- Job: carry the lamp of an optical encoder, shield its glass disc, and set the sensor board's distance and position.
- Datum: a steel plate's face, z = 0, z toward the board; angles anticlockwise, seen from the board.
- Plate: 30 mm bore, 2.5 thick; M2.5 threads at radius 24.5, at 90°, 210° and 330°; a 2.5 mm hole at radius 20, 150°. Screw heads 5.5 mm across stand at radius 26.5, at 60°, 190° and 300°.
- Disc: 39 mm across, turning between z = 7.3 and 8.3 on a 20 mm hub.
- Lamp: 5 mm across, 4 high, shining along z at radius 17.5, 30°. Its two wires leave outward.
- Board: face at z = 10, 1.6 thick, with 2 mm holes at radius 23.2, at 0° and 180°, and screw holes over the plate's threads.
- Up to 4,500 rpm, in warm air beside a bearing.
- 30,000 a year.

One moulding can align lamp and board with each other, so neither needs adjusting sideways. PBT with 30% glass keeps its size when warm.

It is a cup, 42 mm inside with 1.6 mm walls, which leaves 1.5 mm round the disc. A 22 mm hole in its floor lets the hub through. A 29.9 mm pilot centres it in the plate's bore, and a tapered peg in the 2.5 mm hole sets its angle.

Three posts, 10 mm high, carry the board at its distance. Their 2.7 mm holes let the M2.5 screws run through into the steel, so no thread is cut in plastic. Two pegs place the board. The one at 0°, nearer the lamp, is round, 1.96 mm across. If both were, many boards wouldn't go on: the pegs' spacing of 46.4 mm could be off by only 0.04 mm, and a moulding's varies by about 0.1 mm. So the peg at 180° is 1.86 mm across and flattened to 0.8 mm along the line between the pegs, which allows 0.16 mm. The board can then turn by 0.1° about the round peg, which shifts it by only 0.02 mm over the lamp.

The lamp stands in a 5.1 mm socket on the floor. Its top is at z = 5.6, 1.7 mm short of the disc. A slot 2.4 mm wide leads its wires out through the wall. Walls and posts have 1° of draft.

CAD program (FreeCAD, mm):

```python
"""Encoder holder. A cup that shields the disc, carries the lamp, and spaces and pegs the board. It lies on the steel plate at z = 0, and z points to the board. The constants that end in _Z count the other way, away from the board, and the constants' angles run clockwise, seen from the board."""

import math
import FreeCAD as App
import Part
from FreeCAD import Vector

COVER_L = 30
BRACKET_Z = COVER_L
DRAFT = 1
RETAINER_BORE = 30
RETAINER_T = 2.5
SHIM_T = 0.3
SHIM_NIP = 0.04
POST_R, POST_ANGLES = 24.5, (30, 150, 270)
PEG_R, PEG_ANGLE, PEG_D, PEG_L = 20, 210, 2.5, 2
REAR_SEAT_Z = -1
RECESS_Z = REAR_SEAT_Z - SHIM_T + SHIM_NIP
BOARD_T = 1.6
ENCODER_Z = BRACKET_Z + RECESS_Z - RETAINER_T  # the face that carries it
DISC_Z = ENCODER_Z - 8.3
TRACK_R, OPTICS_ANGLE, OPTICAL_GAP = 17.5, 330, 0.5
CHIP_T = 0.9
MASK_T = 0.3
SIGNAL_BOARD_Z = DISC_Z - OPTICAL_GAP - MASK_T - CHIP_T  # its face toward the disc
BOARD_PEG_D, BOARD_PEG_R, BOARD_PEG_POST_D = 2, 23.2, 3.2
FLAT_PEG_D, FLAT_PEG_T = 1.86, 0.8  # thin along the line between the pegs, so that their spacing may vary
HOLDER_H, HOLDER_WALL, HOLDER_BORE, HOLDER_HOLE, HOLDER_POST_D, HOLDER_PILOT_L = ENCODER_Z - SIGNAL_BOARD_Z, 1.6, 42, 22, 6.2, 2
LAMP_D, LAMP_H = 5, 4


def polar(r, degrees):
    return r * math.cos(math.radians(degrees)), r * math.sin(math.radians(degrees))


def lean(height, degrees):
    return height * math.tan(math.radians(degrees))


BOARD_PEGS = [(s * BOARD_PEG_R, 0) for s in (-1, 1)]


def section(*corners):
    """A half section in the XZ plane through (r, z)."""
    points = [Vector(r, 0, z) for r, z in corners]
    return Part.Face(Part.makePolygon(points + points[:1]))


def pin(d, length, lead):
    dowel = Part.makeCylinder(d / 2, length)
    return dowel.makeChamfer(lead, [e for e in dowel.Edges if e.CenterOfMass.z > length - 1e-4])


def rectangle(length, width, z):
    x, y = length / 2, width / 2
    return Part.makePolygon([Vector(-x, -y, z), Vector(x, -y, z), Vector(x, y, z), Vector(-x, y, z), Vector(-x, -y, z)])


wall, bore, pilot, slope = HOLDER_WALL, HOLDER_BORE / 2, RETAINER_BORE / 2 - 0.05, lean(HOLDER_H, DRAFT)
lamp, posts = polar(TRACK_R, -OPTICS_ANGLE), [polar(POST_R, -a) for a in POST_ANGLES]

flat_peg = pin(FLAT_PEG_D, BOARD_T + 0.6, 0.3).common(
    Part.makeBox(FLAT_PEG_T, HOLDER_H, HOLDER_H, Vector(-FLAT_PEG_T / 2, -HOLDER_H / 2, -HOLDER_H / 2)))

cup = section((HOLDER_HOLE / 2, 0), (pilot - wall, 0), (pilot - wall, -HOLDER_PILOT_L), (pilot - 0.4, -HOLDER_PILOT_L), (pilot, 0.4 - HOLDER_PILOT_L), (pilot, 0), (bore + wall + slope, 0),
              (bore + wall, HOLDER_H), (bore + slope, HOLDER_H), (bore, wall), (HOLDER_HOLE / 2, wall)).revolve(Vector(0, 0, 0), Vector(0, 0, 1), 360)
cup = cup.makeFillet(0.6, [e for e in cup.Edges if isinstance(e.Curve, Part.Circle)
                           and abs(e.Curve.Radius - bore) < 1e-4 and abs(e.Curve.Center.z - wall) < 1e-4])

solids, hollows = [], []
for x, y in posts:
    solids.append(Part.makeCone(HOLDER_POST_D / 2 + slope, HOLDER_POST_D / 2, HOLDER_H, Vector(x, y, 0)))
    hollows.append(Part.makeCone(2.7 / 2, 2.7 / 2 + slope, HOLDER_H, Vector(x, y, 0)))
for x, y in BOARD_PEGS:
    solids.append(Part.makeCone(BOARD_PEG_POST_D / 2 + slope, BOARD_PEG_POST_D / 2, HOLDER_H, Vector(x, y, 0)))
for (x, y), peg in zip(BOARD_PEGS, (flat_peg, pin(BOARD_PEG_D - 0.04, BOARD_T + 0.6, 0.3))):  # the round one is nearer the lamp
    solids.append(peg.translated(Vector(x, y, HOLDER_H - 0.3)))
solids.append(Part.makeCone(LAMP_D / 2 + wall + 0.1, LAMP_D / 2 + wall, wall + LAMP_H - 1, Vector(*lamp, 0)))
hollows.append(Part.makeCylinder(LAMP_D / 2 + 0.05, LAMP_H - 1, Vector(*lamp, wall)))

# the lamp's wires leave by this slot
slot = Part.makeLoft([rectangle(8, 2.4, wall), rectangle(8 + 2 * slope, 2.4 + 2 * slope, wall + HOLDER_H)], True, True)
slot.Placement = App.Placement(Vector(*polar(TRACK_R + 4, -OPTICS_ANGLE), 0), App.Rotation(Vector(0, 0, 1), -OPTICS_ANGLE))
hollows.append(slot)

solids.append(Part.makeCone(PEG_D / 2 - 0.15, PEG_D / 2 - 0.05, PEG_L, Vector(*polar(PEG_R, -PEG_ANGLE), -PEG_L)))

holder = cup.multiFuse(solids).removeSplitter()
for hollow in hollows:
    holder = holder.cut(hollow)

result = holder.removeSplitter()
Part.show(result)
```
